In a servo's gear train, one pinion stands above the motor's own pinion, so no fixed pin can pass through it from below. It drives a wheel of 35 teeth (0.4 mm normal module, 20° pressure angle, 20° left-hand helix, shift -0.5) at 3.5:1 and 9.58 mm between centres, with 0.20 N m at stall and up to 1,500 rpm, in grease. From the lower end of its teeth, that wheel spans z 0.3 to 2.5 mm; the wheel that brings the torque has a 3.2 mm bore from z -2.1 to 0; a bronze bush of 2.025 mm bore spans z -4.65 to -2.15, and a ball bearing of 2 mm bore z 2.8 to 5.3. Yearly need: 2,000.

With no pin to run on, the pinion becomes its own shaft. It is turned from 16MnCr5 at both ends, hobbed and case-hardened; then spigot and trunnions are ground in one setting, so they share an axis.

The ratio gives 10 teeth, right-handed at 20°, with a +0.5 shift against undercutting and tips shortened by 0.15 module. The 2.5 mm face covers the wheel's 2.2 mm.

Both trunnions are 1.995 mm across and 2.6 mm long, which gives 0.03 mm of play in the bush and a slide fit in the ball bearing. The tooth force is about 100 N. If one trunnion took all of it 1.55 mm from the teeth, bending would be 100 x 1.55/0.78 = 200 MPa, well within hardened steel. The 3.212 mm spigot takes the driving wheel by a 0.012 mm press.

The part in CadQuery (millimetres):

```python
"""Pinion 2. Cut on its own shaft: the spigot for wheel 2 lies under the teeth, and each end is a trunnion."""

import math
import cadquery as cq

LEAD_IN = 0.3


class Gear:
    def __init__(self, module, teeth, shift, helix, face, backlash, topping=0):
        self.module = module
        self.teeth = teeth
        self.shift = shift
        self.helix = helix
        self.face = face
        self.backlash = backlash
        self.topping = topping


MIDDLE_HELIX = 20
PRESSURE_ANGLE = 20
SLOW_BACKLASH = 0.01
TOPPING = 0.15  # leaves the pinions' tips over 0.45 modules wide, with a tough core under the case
PINION_2 = Gear(0.4, 10, 0.5, MIDDLE_HELIX, 2.5, SLOW_BACKLASH, TOPPING)
BORE_2 = 3.2
PRESS_2 = 0.012
TRUNNION_D, TRUNNION_L = 1.995, 2.6  # both ends of pinion 2
SPIGOT_TAPER = 0.08  # of the lead-in on spigots and the bush
HUB_TOP = 2.1


def pitch_radius(gear):
    return gear.module * gear.teeth / 2 / math.cos(math.radians(gear.helix))


def tip_radius(gear):
    return pitch_radius(gear) + gear.module * (1 + gear.shift - gear.topping)


def root_radius(gear):
    return pitch_radius(gear) + gear.module * (gear.shift - 1.25)


def twist(gear):
    """Degrees that the teeth wind in a millimetre of height."""
    return math.degrees(math.tan(math.radians(gear.helix)) / pitch_radius(gear))


def helical_teeth(gear, z=0):
    """An involute gear that stands on z, with a tooth on +X in its lower face."""
    radius, tip, root = pitch_radius(gear), tip_radius(gear), root_radius(gear)
    angle = math.atan(math.tan(math.radians(PRESSURE_ANGLE)) / math.cos(math.radians(gear.helix)))
    base = radius * math.cos(angle)
    thickness = math.pi * radius / gear.teeth + 2 * gear.shift * gear.module * math.tan(angle) - gear.backlash
    foot = max(base, root)
    middle = (foot + tip) / 2

    def flank(r, tooth, side):
        roll = math.acos(min(base / r, 1))
        half = thickness / (2 * radius) + math.tan(angle) - angle - math.tan(roll) + roll
        turn = 2 * math.pi * tooth / gear.teeth + side * half
        return r * math.cos(turn), r * math.sin(turn)

    section = cq.Workplane("XY", origin=(0, 0, z)).moveTo(*flank(root, 0, -1))
    for tooth in range(gear.teeth):
        if foot > root:
            section = section.lineTo(*flank(foot, tooth, -1))
        section = (
            section.threePointArc(flank(middle, tooth, -1), flank(tip, tooth, -1))
            .lineTo(*flank(tip, tooth, 1))
            .threePointArc(flank(middle, tooth, 1), flank(foot, tooth, 1))
        )
        if foot > root:
            section = section.lineTo(*flank(root, tooth, 1))
        section = section.lineTo(*flank(root, tooth + 1, -1))
    return section.close().twistExtrude(gear.face, twist(gear) * gear.face)


r, low, high = (BORE_2 + PRESS_2) / 2, -HUB_TOP - TRUNNION_L, PINION_2.face + TRUNNION_L

spigot = (
    cq.Workplane("XZ")
    .polyline([(0, 0), (r, 0), (r, LEAD_IN - HUB_TOP), (r - SPIGOT_TAPER, -HUB_TOP), (0, -HUB_TOP)])
    .close()
    .revolve(360, (0, 0, 0), (0, 1, 0))
)
shaft = (
    cq.Workplane("XY", origin=(0, 0, low))
    .circle(TRUNNION_D / 2)
    .extrude(high - low)
    .edges("%CIRCLE")
    .chamfer(LEAD_IN)
)

result = helical_teeth(PINION_2).union(spigot).union(shaft)
```
